This body carries eight sample tubes in a centrifuge at 20,500 rpm. Heights are from the spindle's upper end.

- Spindle: cone 15° a side, 22 mm at its end, 80 mm long.
- Tubes: round-bottom, 29 × 104 mm, 111 mm with a 29 mm cap, 100 g full; at least 45,000 g at the bottom. A hook must reach an uncapped tube.
- Steel drive adapter: 41 mm flange seated at +5.5 mm, 22.92 mm spigot 5 mm long with a 1.5 mm O-ring under the flange, four M4 screws on a 33.5 mm circle reaching 6.5 mm in.
- Lid: lands at +23 mm; skirt bore 130.24 mm, 3 mm deep; face seal between 120.5 and 126.7 mm diameter. Its underside rises 3.5 mm at 51 mm radius.
- Room: 260 mm across; mass under 7 kg.
- Detergent, ethanol, steam at 121 °C; five runs a day.
- 600 a year.

Spin stress and mass decide the material. A 230 mm disc with a centre hole bears 0.825 × 2,810 × 4.61 × 10⁶ × 0.115² = 141 MPa in aluminium, so I use a forged 7075-T6 disc, turned, with the cavities milled, then hard anodised.

The cavities are 29.3 mm wide and 98.4 mm deep with round floors, at 34°. Their bottoms reach 107 mm radius, which gives 50,300 g. The mouths sit at 45.5 mm radius, where neighbouring caps still pass by 1.1 mm. A 5 mm notch on the inner side admits the hook and ramps out into the wall.

The foot's 21 mm radius follows the cavity floors and leaves at least 5.8 mm of wall. The rim is 130 mm outside and 6.5 mm thick, with a flat top for the lid's seal. The hub has a 23 mm bore, a step for the O-ring and four tapped holes. The taper bore widens to the underside at 15° a side.

The part in FreeCAD (millimetres):

```python
"""Rotor body; z = 0 is its underside, and the spindle's upper end lies at z = 83."""

import FreeCAD as App
import Part
from FreeCAD import Vector
from math import cos, radians, sin, tan

BODY_R, BODY_H, FOOT_R, CONE = 115, 106, 21, 35
RIM_R, RIM_IN, RIM_CHAMFER, NECK_FILLET, FILLET = 65, 58.5, 0.5, 1, 2.5
FLOOR_Z, HUB_Z, HUB_R, HUB_FOOT_R = 81, 88.5, 20.5, 27
TAPER, TAPER_TOP, TAPER_D = 15, 83, 22  # takes the centrifuge's spindle cone, 15 degrees a side and 22 at its top
SPIGOT_D, BREAK = 23, 0.2
PLACES, ANGLE, MOUTH_R, MOUTH_Z = 8, 34, 45.5, 90
CAVITY_D, R_MAX = 29.3, 107  # takes round-bottom 50 mL tubes, 29 x 104
SPOT_D, SPOT_DEPTH, LEAD_IN = 32.5, 0.3, 0.5
NOTCH_W, NOTCH_OUT = 5, 3.5  # lets a hook in beside the tube
NOTCH_RAMP, NOTCH_CORNER = 25, 2  # it runs out into the wall and has a flat root, so it bears no more stress than the cavity
NOTCH = App.Placement(Vector(-CAVITY_D / 2 - NOTCH_OUT, 0, 0), App.Rotation(Vector(0, 1, 0), -NOTCH_RAMP))
BALL_DEPTH = (R_MAX - CAVITY_D / 2 - MOUTH_R) / sin(radians(ANGLE))
CAVITIES = [App.Placement(Vector(0, 0, 0), App.Rotation(Vector(0, 0, 1), 360 / PLACES * (k + 0.5)))
            * App.Placement(Vector(MOUTH_R, 0, MOUTH_Z), App.Rotation(Vector(0, 1, 0), -ANGLE))
            for k in range(PLACES)]
JOINT_STEP = 1.2
JOINT_L = 2.2
SCREWS = 4
SCREW_R = 16.75
SCREW_D = 4
SCREW_PITCH = 0.7
TAP_DEPTH = 8
DRILL_DEPTH = 10.5


def at(r, z):
    return Vector(r, 0, z)


def outline(points, fillets, chamfers):
    """Edges through the points, with the listed corners rounded or cut."""
    edges = []
    start = at(*points[0])
    for before, point, after in zip(points, points[1:], points[2:]):
        corner = at(*point)
        back = (at(*before) - corner).normalize()
        ahead = (at(*after) - corner).normalize()
        if point in fillets:
            radius = fillets[point]
            half = back.getAngle(ahead) / 2
            reach = radius / tan(half)
            middle = corner + (back + ahead).normalize() * (radius / sin(half) - radius)
            first, last = corner + back * reach, corner + ahead * reach
            edges += [Part.makeLine(start, first), Part.Arc(first, middle, last).toShape()]
        elif point in chamfers:
            first, last = corner + back * chamfers[point], corner + ahead * chamfers[point]
            edges += [Part.makeLine(start, first), Part.makeLine(first, last)]
        else:
            last = corner
            edges.append(Part.makeLine(start, last))
        start = last
    edges.append(Part.makeLine(start, at(*points[-1])))
    return edges


def bowl_r(z):
    """The bowl is square to the cavities."""
    return MOUTH_R + (z - MOUTH_Z) / tan(radians(ANGLE))


def body_section():
    foot = (BODY_R - FOOT_R * (1 - cos(radians(CONE))), FOOT_R * (1 + sin(radians(CONE))))
    neck = (RIM_R, foot[1] + (foot[0] - RIM_R) / tan(radians(CONE)))
    wall = (RIM_IN, MOUTH_Z + (RIM_IN - MOUTH_R) * tan(radians(ANGLE)))
    floor = (bowl_r(FLOOR_Z), FLOOR_Z), (HUB_FOOT_R, FLOOR_Z)
    gland = (SPIGOT_D / 2 + JOINT_STEP, HUB_Z), (SPIGOT_D / 2 + JOINT_STEP, HUB_Z - JOINT_L), (SPIGOT_D / 2, HUB_Z - JOINT_L)
    throat = (SPIGOT_D / 2, TAPER_TOP - (SPIGOT_D - TAPER_D) / 2 / tan(radians(TAPER)))
    mouth = (TAPER_D / 2 + TAPER_TOP * tan(radians(TAPER)), 0)
    points = [foot, neck, (RIM_R, BODY_H), (RIM_IN, BODY_H), wall, *floor, (HUB_R, HUB_Z),
              *gland, throat, mouth, (BODY_R - FOOT_R, 0)]
    fillets = {neck: NECK_FILLET, mouth: FILLET, floor[0]: FILLET, floor[1]: FILLET}
    chamfers = {(RIM_R, BODY_H): RIM_CHAMFER, (RIM_IN, BODY_H): RIM_CHAMFER, gland[0]: RIM_CHAMFER, gland[2]: BREAK}
    arc = Part.Arc(at(BODY_R - FOOT_R, 0), at(BODY_R, FOOT_R), at(*foot)).toShape()
    return Part.Face(Part.Wire([arc] + outline(points, fillets, chamfers)))


def cavity():
    """The room for one tube, down from its mouth at z = 0: spot face, lead-in, bore, round floor and notch."""
    r, above = CAVITY_D / 2, 3
    line = Part.makePolygon([at(0, -BALL_DEPTH - r), at(0, above), at(SPOT_D / 2, above), at(SPOT_D / 2, -SPOT_DEPTH),
                             at(r + LEAD_IN, -SPOT_DEPTH), at(r, -SPOT_DEPTH - LEAD_IN), at(r, -BALL_DEPTH)])
    arc = Part.Arc(at(r, -BALL_DEPTH),
                   at(r * sin(radians(45)), -BALL_DEPTH - r * cos(radians(45))),
                   at(0, -BALL_DEPTH - r)).toShape()
    room = Part.Face(Part.Wire(line.Edges + [arc])).revolve(Vector(0, 0, 0), Vector(0, 0, 1), 360)

    length = NOTCH_OUT / sin(radians(NOTCH_RAMP)) + 2 * above
    notch = Part.makeBox(2 * NOTCH_OUT, NOTCH_W, length, Vector(0, -NOTCH_W / 2, above - length))
    notch = notch.makeFillet(NOTCH_CORNER, [e for e in notch.Edges if e.BoundBox.ZLength > length / 2])
    return room.fuse(notch.transformed(NOTCH.toMatrix())).removeSplitter()


body = body_section().revolve(Vector(0, 0, 0), Vector(0, 0, 1), 360)

room = cavity()
for place in CAVITIES:
    body = body.cut(room.transformed(place.toMatrix()))

for k in range(SCREWS):
    angle = radians(360 / SCREWS * k)
    x, y = SCREW_R * cos(angle), SCREW_R * sin(angle)
    body = body.cut(Part.makeCylinder(SCREW_D / 2, TAP_DEPTH, Vector(x, y, HUB_Z - TAP_DEPTH)))
    body = body.cut(Part.makeCylinder((SCREW_D - SCREW_PITCH) / 2, DRILL_DEPTH, Vector(x, y, HUB_Z - DRILL_DEPTH)))

result = body.removeSplitter()
Part.show(result)
```
